Design the bracket that spans a small belt drive in a robot's wrist, holding the driven shaft's rear bearing and the motor's sliding plate. The datum is the flat plate it stands on, with the driven shaft at the origin, the motor at x = 35.8 mm and heights counted toward -z: the plate has M3 threads at (±9, ±22) and 3 mm dowels at (0, ±22), the belt and a 29 mm pulley need the first 10 mm of height, and the bearing, 17 × 26 × 5 mm, follows at 10 to 15 mm. The motor plate rests 10 mm up, carries the 40 mm round motor from 19 mm up, takes M3 screws at (21, ±22), slides 1.5 mm each way, and has a near edge of 52 mm radius that crosses the x axis at 20 mm; a turning 12 mm tube passes through the centre and a cable mount needs an M3 thread at (-25, 7). The belt loads the bearing with 37 N, and 800 a year are wanted.

Two levels are wanted: a rest for the motor plate at 10 mm and a bearing seat above the belt. I mill both from one piece of 6061 flat bar, so the bearing is located from the same dowel holes as the feet.

A channel 36 mm wide and 10 mm deep runs the full length and clears the 29 mm pulley by 3.5 mm each side. It leaves two rails, which carry the motor plate and its M3 threads. Over the shaft the part rises to 18.5 mm as a bridge, whose edge is an arc of 52 mm radius crossing the axis at 18.5 mm. That gives the motor plate exactly its 1.5 mm of inward travel.

The bearing seat is 26.01 mm across and 5.1 mm deep, so the ring has 0.1 mm of float. Above it 3.2 mm of roof remains, with a 12.5 mm hole for the tube. Dowel holes are 3.02 mm, to slide over both pins.

The model, in CadQuery:

```python
"""Motor adapter 17. A bridge over the belt for the input shaft's rear bearing, on two rails that run on under the motor plate. z = 0 is its feet, and it rises toward -z"""

import math
import cadquery as cq

SLIDING = 0.01  # H6 seat of an outer ring, and g5 in a crossed roller bearing
DOWEL_PLAY = 0.02  # E7, from a stock reamer, in the pieces that slide onto a pair of pressed dowels
CLEAR = {2.5: 2.7, 3: 3.4, 4: 4.5, 5: 5.5, 6: 6.6, 8: 9, 10: 11, 12: 14}
BEARINGS = {"6803": (17, 26, 5)}

ROOF = 8.5  # of the motor adapter
END_FLOAT = 0.1  # behind the rear bearing of an input shaft
BEARING_SHOULDER = 1.25

frame = 40
belt = (144, 6)  # length, width
offset = 35.8  # from the joint's axis
adapter_radius = 32  # of the adapter round the joint's axis
channel = 36  # width of the belt channel
feet = (3, 9, 22)  # thread, x and y of the adapter's screws
dowel = 3
bridge = (18.5, 52)  # the arc that parts the adapter's bridge from the motor plate: x, radius
clamps = (21, 22)  # x and y of the motor plate's two screws
tube = (12, 10.4)  # cable guide: outside, inside
bracket = (3, 25, 7)  # thread, reach and half-span of the bracket's screws

belt_room = belt[1] + 4
adapter_height = belt_room + ROOF


def adapter_outline(height):
    """A circle about the axis, drawn out along +x toward a smaller one and cut off before it."""
    angle = math.acos((adapter_radius - frame / 2) / offset)
    x0, y0 = adapter_radius * math.cos(angle), adapter_radius * math.sin(angle)
    x1 = round(offset) + 3
    y1 = (adapter_radius - x1 * math.cos(angle)) / math.sin(angle)
    return (
        cq.Workplane("XY")
        .moveTo(x0, y0)
        .threePointArc((-adapter_radius, 0), (x0, -y0))
        .lineTo(x1, -y1)
        .lineTo(x1, y1)
        .close()
        .extrude(height)
    )


_, outside, width = BEARINGS["6803"]
seat = outside + SLIDING
room, height, floor = -belt_room, -adapter_height, -belt_room - width - END_FLOAT

edge, radius = bridge
bridge_circle = cq.Workplane("XY").center(edge - radius, 0).circle(radius).extrude(height)

belt_channel = cq.Workplane("XY").rect(200, channel).extrude(room)

bearing_seat = (
    cq.Workplane("XZ")
    .polyline([
        (0, room),
        (seat / 2 + 0.3, room),
        (seat / 2, room - 0.3),
        (seat / 2, floor),
        (seat / 2 - BEARING_SHOULDER, floor),
        (seat / 2 - BEARING_SHOULDER, floor - 0.2),
        (tube[0] / 2 + 0.25, floor - 0.2),
        (tube[0] / 2 + 0.25, height),
        (0, height),
    ])
    .close()
    .revolve(360, (0, 0, 0), (0, 1, 0))
)

thread, x, y = feet
bracket_thread, reach, span = bracket
adapter = (
    adapter_outline(room)
    .union(adapter_outline(height).intersect(bridge_circle))
    .cut(belt_channel)
    .cut(bearing_seat)
    .pushPoints([(clamps[0], clamps[1]), (clamps[0], -clamps[1])])
    .circle(thread / 2)
    .cutBlind(room)
    .pushPoints([(-x, -y), (x, -y), (x, y), (-x, y)])
    .circle(CLEAR[thread] / 2)
    .cutBlind(height)
    .pushPoints([(0, y), (0, -y)])
    .circle((dowel + DOWEL_PLAY) / 2)
    .cutBlind(height)
    # A bracket takes two; this adapter has one, for the cable mount.
    .pushPoints([(-reach, span)])
    .circle(bracket_thread / 2)
    .cutBlind(height)
)

result = adapter
```
